Datum: the lever's pivot; x to the rear, y up.
- Lifting this lever's tail forces a locked pair of pliers open.
- It lies inside the moving handle, a channel 9 mm wide inside whose end is 67 mm behind the pivot. The pivot rivet is 3.05 mm thick.
- It pushes up on the lock's carrier, which offers a land near (12, 10.5), from 4.0 mm either side of the middle outward, and behind it a pocket 11 mm wide to swing into. A 7.4 mm coil spring runs in between, just behind that land.
- The hand should need 60 N; hard work can take 110 N. The lever lifts up to 45°.
- A soft plastic sleeve covers the tail and must not pull off.
- The tool's length limit leaves 86 mm behind the pivot.
- Damp, oily use; 50,000 a year.

The lever needs a long tail, a short heel and a hollow middle. A channel pressed from 1.2 mm C45, hardened and nickel plated, gives all three from one blank.

It is 8.6 mm wide, so it has 0.2 mm a side in the handle. At that width its walls would run into the coil spring. The heel is therefore joggled out 0.8 mm a side. Its walls then stand 3.9 to 5.1 mm from the middle, clear the spring by 0.2 mm and meet the land.

The heel touches 16 mm from the pivot, and the hand pulls about 76 mm from it, beyond the end of the handle. That multiplies the pull by 4.7: 110 N becomes about 520 N at the heel.

The tail bends downward to the rear. A 2.5 mm hole in its back lets the sleeve's plastic flow through and lock itself in place.

CAD program (FreeCAD, mm):

```python
"""Release lever."""

import FreeCAD as App
import Part
from FreeCAD import Vector
from math import sin, tan

LEVER_SHEET = 1.2
LEVER_HALF = 4.3
LEVER_BACK, LEVER_RADIUS = [(-7, -4.05), (38.5, -4.05, 220), (67, -9.6, 50), (84, -15.95)], 3.3
LEVER_SIDE = [(2.1, -6), (-5.8, 1.9, 0.6), (-2, 3, 3), (3, 3, 3), (6, 1.7, 3), (17.2, 1.6, 0.6), (15.9, 6.5, 0.6), (13.4, 6.3, 0.8), (12.1, 10.4, 0.5), (18, 12.9, 0.5),
              (20.5, 8.3, 8), (30, 2.3, 20), (48, -0.7, 80), (60, -4.1, 40), (81.1, -12.2, 1), (79.3, -17), (60, -12)]
HEEL_CREASE, HEEL_ANGLE, HEEL_JOG = Vector(16, 5.6, 0), 17, 0.8
GRIP_AT = Vector(64.7, -7, 0)
GRIP_ANGLE = -20.5
GRIP_KEY, GRIP_KEY_D = Vector(11, -1, 0), 2.5  # a hole in the lever's back that the grip flows through
LEVER_RIVET_D = 3.2

ORIGIN = Vector(0, 0, 0)
X, Y, Z = Vector(1, 0, 0), Vector(0, 1, 0), Vector(0, 0, 1)


def rounded(corners):
    """A line through corners, rounded where they have a radius; the first and last are sharp."""
    points = [Vector(c[0], c[1], 0) for c in corners]
    edges = []
    last = points[0]
    for k, corner in enumerate(corners[1:], 1):
        if len(corner) > 2:
            radius = corner[2]
            back, on = (points[k - 1] - points[k]).normalize(), (points[k + 1] - points[k]).normalize()
            half_angle = back.getAngle(on) / 2
            run = radius / tan(half_angle)
            start, end = points[k] + back * run, points[k] + on * run
            middle = points[k] + (back + on).normalize() * (radius / sin(half_angle) - radius)
            edges.append(Part.LineSegment(last, start).toShape())
            edges.append(Part.Arc(start, middle, end).toShape())
            last = end
        else:
            edges.append(Part.LineSegment(last, points[k]).toShape())
            last = points[k]
    return Part.Wire(edges)


def prism(corners, half):
    """An outline carried to both sides of the middle plane."""
    face = Part.Face(rounded(corners + corners[:1]))
    return face.extrude(Z * (2 * half)).translated(Z * -half)


def tapered(plan):
    """A block along x whose half thickness follows plan, (y, half)."""
    outline = [Vector(-80, y, -half) for y, half in plan] + [Vector(-80, y, half) for y, half in plan[::-1]]
    return Part.Face(Part.makePolygon(outline + outline[:1])).extrude(X * 160)


def section(x, back, half, radius, mouth):
    corners = [(-half, mouth), (-half, back, radius), (half, back, radius), (half, mouth), (-half, mouth)]
    return rounded(corners).rotated(ORIGIN, Y, -90).translated(X * x)


def lever_form(depth=0):
    """The lever's channel, with its walls joggled outward at the heel."""
    half, rise = LEVER_HALF - depth, depth * 0.35
    joggle = tapered([(rise - 1, half - HEEL_JOG), (rise + 1, half + HEEL_JOG), (12 + depth, half + HEEL_JOG)])
    heel = (
        joggle.rotated(ORIGIN, Z, HEEL_ANGLE)
        .translated(HEEL_CREASE)
        .common(prism([(9 + depth, 0), (30 - depth, 0), (30 - depth, 30), (9 + depth, 30)], 10))
    )
    path = rounded(LEVER_BACK)
    start = section(LEVER_BACK[0][0], LEVER_BACK[0][1] + depth, half, LEVER_RADIUS - depth, 30 + depth)
    return path.makePipeShell([start], True, False).fuse(heel)


def grip_key(d):
    return (
        Part.makeCylinder(d / 2, 10, GRIP_KEY - Y * 5, Y)
        .rotated(ORIGIN, Z, GRIP_ANGLE)
        .translated(GRIP_AT)
    )


result = (
    lever_form()
    .cut(lever_form(LEVER_SHEET))
    .common(prism(LEVER_SIDE, 10))
    .cut(Part.makeCylinder(LEVER_RIVET_D / 2, 20, Z * -10))
    .cut(grip_key(GRIP_KEY_D))
    .removeSplitter()
)
Part.show(result)
```
